At each end of a gantry a horizontal tie braces two legs, and it must come off for transport. This piece gives the tie a joint face on the leg. The leg is a 140 mm square steel tube with an 8 mm wall and 12 mm corners. The tie ends in a plate 120 mm wide, 160 mm high and 10 mm thick, with four 11 mm holes at 90 mm across and 112 mm up, centred on the plate. The joint passes up to 1.1 kN, pulling or pushing along the tie. Between the leg's face and the tie's plate there is room for 12 to 15 mm; shims fill what the piece leaves open. The yearly need is 160, for use indoors.

The leg's 8 mm wall could be tapped directly, but a pad gives the screws more thread and keeps the leg free of holes. I cut it from 12 mm steel plate by laser, 120 × 160 mm like the plate it meets, and weld it to the leg.

Four M10 threads match the tie's holes. An M10 × 20 screw passes the 10 mm plate and takes 10 mm of thread, one diameter, so it ends 2 mm short of the leg. Each screw carries about 275 N of the 1.1 kN. Where the room is 15 mm, 3 mm of shims lie between pad and plate and the screw takes only 7 mm of thread, which is still ample for that load. The threads are tapped in a jig after cutting. The corners are rounded to 6 mm.

The part in FreeCAD (millimetres):

```python
"""Tie pad, lying on the face that is welded to the leg: z points out of the leg, and y runs along it."""

import FreeCAD as App
import Part
from FreeCAD import Vector

TIE_PLATE_W = 120
TIE_PLATE_H = 160
TIE_PAD_T = 12
TIE_HOLES = ((-45, 45), (-56, 56))
CORNER_R = 6


def grid(xs, ys, z=0.0):
    return [Vector(x, y, z) for x in xs for y in ys]


def tapped(shape, places, size, depth):
    """Tapped through, down from these places."""
    holes = [Part.makeCylinder(size / 2, depth + 2, p + Vector(0, 0, 1), Vector(0, 0, -1)) for p in places]
    return shape.cut(holes)


def plate(w, h, t, r=CORNER_R):
    """A plate on z = 0 with round corners."""
    box = Part.makeBox(w, h, t, Vector(-w / 2, -h / 2, 0))
    corners = [e for e in box.Edges if e.BoundBox.ZLength > t / 2]
    return box.makeFillet(r, corners)


part = plate(TIE_PLATE_W, TIE_PLATE_H, TIE_PAD_T)
part = tapped(part, grid(*TIE_HOLES, TIE_PAD_T), 10, TIE_PAD_T)

result = part
Part.show(result)
```
